Between a coil spring and a detent roller we need a piece that passes on the push and lets the roller turn; 40,000 a year. The roller is hardened steel, 12 mm in diameter and 12 mm long. Both slide in a greased, moulded channel at least 12.3 mm wide and 12.5 mm deep, closed by a steel plate. The roller moves 4.5 mm along it. At the outer end of that travel, 20.5 mm remain between the roller's back and the channel's end. The spring must fit in there too: it is 11 mm outside, 7.8 mm inside, 13.6 mm long when solid, and pushes with up to 117 N. It has to stay centred and must never go solid.

Length is scarce here. Of the 20.5 mm behind the roller, the solid spring takes 13.6 mm, so I keep the floor between roller and spring to 3 mm. That leaves 3.9 mm before the coils touch.

The block is 12 × 12 mm and slides in the channel with 0.3 mm play. A hollow of 6 mm radius wraps 3 mm round the roller, enough to keep the two in line while the roller's front stays free. At 117 N the pressure in the hollow is about 1 MPa, so a glass-filled polyamide will do, and it slides well on steel and on the channel.

On the other side, a tapered spigot, 7.4 mm at its root and 4 mm long, centres the spring. It is cored out to a wall of about 2 mm, so that it doesn't sink. Everything faces along one axis, so a plain two-part injection mould makes it.

CAD program (CadQuery, mm):

```python
"""Shoe. Z points from the roller to the spring, which sits on z = 0."""

import cadquery as cq

DRAFT = 0.6
CAM_T = 12
ROLLER_D = 12
SHOE_FLOOR, SHOE_WRAP, SPIGOT_D, SPIGOT_L = 3, 3, 7.4, 4

body = cq.Workplane("YX").rect(CAM_T, ROLLER_D).extrude(SHOE_FLOOR + SHOE_WRAP, taper=DRAFT)
roller = (
    cq.Workplane("XZ", origin=(0, 0, -SHOE_FLOOR - ROLLER_D / 2))
    .circle(ROLLER_D / 2)
    .extrude(CAM_T, both=True)
)
spigot = (
    cq.Workplane("XZ")
    .polyline([(1.6, 0), (SPIGOT_D / 2, 0), (SPIGOT_D / 2 - 0.3, SPIGOT_L), (1.8, SPIGOT_L)])
    .close()
    .revolve(360, (0, 0), (0, 1))
)

result = body.cut(roller).union(spigot)
```
